Design the foot that a vacuum jug stands on. It also guards the jug's underside, where a sealed evacuation point would lose the vacuum if it were struck.

Take the table as zero. The jug's wall is 130 mm across and steps in at 23.6 mm to a spigot of 128.6 mm. The spigot runs down to 13.7, then narrows to 127.6 at its lower edge, at 12. The closing pan inside it comes down to 11 near the axis, and that is where the seal sits.

The full jug weighs 18 N and is set down hard many times a day, on wet tables too. It must not rock, and wash water must stay out. The joint with the wall is in plain view. Quantity: 200,000 a year.

A steel foot that matches the wall can be a shallow pressing: 304 sheet, 0.6 mm thick, drawn once, sized, trimmed and brushed.

Outside it is 130 mm, flush with the jug. Inside it is 128.8 mm, so the spigot has 0.1 mm a side for epoxy, which holds the cup and keeps water out. The rim is pushed up to the step, and the joint shows only as a fine seam.

The corner radius is a generous 13 mm, which draws easily. Within a radius of 43 mm the floor is raised by 1.5 mm, so the jug stands on a ring between about 48 and 52 mm radius and doesn't rock on a floor that isn't quite flat. The raised floor still lies 8.9 mm below the pan, so a dent there doesn't reach the seal.

The model, in CadQuery:

```python
"""Base cup."""

import cadquery as cq

OUTER_SHEET = 0.6
BODY_R, BASE_CORNER, SEAM_Z, SEAM_GAP = 65, 13, 24, 0.4
BASE_CUP = [(BODY_R, SEAM_Z - SEAM_GAP), (BODY_R, 0), (47, 0), (43, 1.5), (0, 1.5)]
STEP_CORNER = 4

# the outside of the cup, as a full body
body = (
    cq.Workplane("XZ")
    .polyline(BASE_CUP + [(0, SEAM_Z - SEAM_GAP)])
    .close()
    .revolve(360, (0, 0, 0), (0, 1, 0))
)

# the step up to the raised floor, then the large corner at the foot of the wall
body = body.edges("%CIRCLE").filter(lambda e: e.radius() < 50).fillet(STEP_CORNER)
body = body.faces("<Z").edges(cq.selectors.RadiusNthSelector(-1)).fillet(BASE_CORNER)

# the metal lies inside the outline, open at the top
result = body.faces(">Z").shell(-OUTER_SHEET)
```
